- Holds the two side cameras inside a robot's head, level and at a fixed angle.
- Datum: the neck's axis, at the height of the cameras' line of sight.
- Rib: an upright 2.5 mm plate in the head's mid-plane. Its front edge is 36 ahead of the datum, and a level notch 2.7 high runs back from it to 27.8 ahead.
- Camera plates, left and right: 20 square, 2.5 thick, each with a level, round-ended slot through its middle, 2.7 high and 13.8 long. The centre of each rear face is 27.5 out and 34.8 ahead, and the plate looks 40 degrees outward.
- Each camera with its lens weighs 18 g.
- The robot often falls on its face, and the cameras' bearing must survive it.
- The shop has no carbon fibre. Five a year.

The angles matter more than strength here, so I let one flat outline set them. The shelf is routed from 2.5 mm phenolic laminate, which is stiff, light and doesn't conduct near the camera boards.

Each end is cut at 40 degrees and forms a 19 mm long edge for the camera plate to lie against. A tenon 2.2 mm long enters the plate's slot and stays 0.3 mm short of its front, clear of the camera. The cutter leaves a 1.1 mm radius on each side of the tenon's root. The tenon is therefore only 8.9 mm wide, so that these radii enter the slot too and the plate seats fully.

In the middle the shelf is 14 mm deep. A 2.7 mm slot runs 8.2 mm in from the back edge and crosses the rib's notch as a halved joint. The shelf slides in from the front. The rib alone doesn't keep it square: with 0.2 mm of play on plates only 2.5 mm thick, the shelf can roll about 4.4 degrees either way, which puts a camera plate's centre 2.1 mm too high or too low. A jig must therefore hold the shelf level and square to the rib until the glue has set. The 5.8 mm left ahead of the slot joins both halves in one piece.

The model, in build123d:

```python
"""Head shelf. Crosses the rib and holds the two side cameras."""

import math
from build123d import *

SIDES = {"right": -1, "left": 1}
LAMINATE = 2.5
TENON, TENON_PLAY, TENON_R = 10, 0.2, 1.1


def polar(r, angle, centre=(0, 0)):
    return (centre[0] + r * math.cos(math.radians(angle)), centre[1] + r * math.sin(math.radians(angle)))


NOSE_AT, NOSE_DIP = (0, -87, 44), 45
SIDE_LENS_AT = (42, -52, 60)
SIDE_LENS_TURN = 40
CAMERA_HOLDER = 10
CAMERA_BACK = 6
FISHEYE, WIDE_LENS = 28, 4              # how far each lens stands out of its holder
CAMERA_PLATE = 20
SHELF_Y = (-36, -22)


def frame(origin, z, y):
    return Location(Plane(origin, Vector(y).cross(Vector(z)), z))


def span(u0, u1, v0, v1, r=0):
    with BuildSketch() as shape:
        with Locations(((u0 + u1) / 2, (v0 + v1) / 2)):
            RectangleRounded(abs(u1 - u0), abs(v1 - v0), r) if r else Rectangle(abs(u1 - u0), abs(v1 - v0))
    return shape.sketch


def discs(centres, d):
    with BuildSketch() as shape:
        with Locations(*centres):
            Circle(d / 2)
    return shape.sketch


def outline(points, r=0):
    with BuildSketch() as shape:
        Polygon(*points, align=None)
        if r:
            fillet(shape.vertices(), r)
    return shape.sketch


def mirrored(half):
    return [*half, *[(-u, v) for u, v in half[::-1] if u]]


def tenon(root, angle, length=LAMINATE - 0.3):
    """A tenon that points along the angle, with the cutter's radius at its root."""
    half = TENON / 2 - TENON_R / 2
    with BuildSketch() as shape:
        add(span(-1, TENON_R, -half - TENON_R, half + TENON_R))
        add(discs([(TENON_R, s * (half + TENON_R)) for s in (-1, 1)], 2 * TENON_R), mode=Mode.SUBTRACT)
        add(span(0, length, -half, half))
    return Location((*root, 0), angle) * shape.sketch


NOSE_WAY = Vector(0, *polar(1, 180 + NOSE_DIP))
CAMERAS = {"middle": frame(Vector(NOSE_AT) - NOSE_WAY * (FISHEYE + CAMERA_HOLDER), NOSE_WAY, NOSE_WAY.cross(Vector(1, 0, 0)))}
for side, s in SIDES.items():
    way = Vector(*polar(1, s * SIDE_LENS_TURN - 90))
    CAMERAS[side] = frame(Vector(s * SIDE_LENS_AT[0], *SIDE_LENS_AT[1:]) - way * (WIDE_LENS + CAMERA_HOLDER), way, way.cross(Vector(0, 0, 1)))
CAMERA_SEATS = {name: (at * Pos(0, 0, -CAMERA_BACK - LAMINATE)).position for name, at in CAMERAS.items()}
SHELF_JOINT = sum(SHELF_Y) / 2

seat, half, slot = tuple(CAMERA_SEATS["left"])[:2], CAMERA_PLATE / 2 - 0.5, (LAMINATE + TENON_PLAY) / 2
outer, inner = polar(half, SIDE_LENS_TURN, seat), polar(-half, SIDE_LENS_TURN, seat)
with BuildPart() as shelf:
    with BuildSketch():
        add(outline(mirrored([(polar(8, SIDE_LENS_TURN + 90, inner)[0], SHELF_Y[0]), inner, outer, (outer[0] - 7, SHELF_Y[1])])))
        for s in (-1, 1):
            add(tenon((s * seat[0], seat[1]), s * SIDE_LENS_TURN - 90))
        add(span(-slot, slot, SHELF_JOINT - 1.2, SHELF_Y[1] + 5, 1.2), mode=Mode.SUBTRACT)
    extrude(amount=LAMINATE / 2, both=True)

result = shelf.part
```
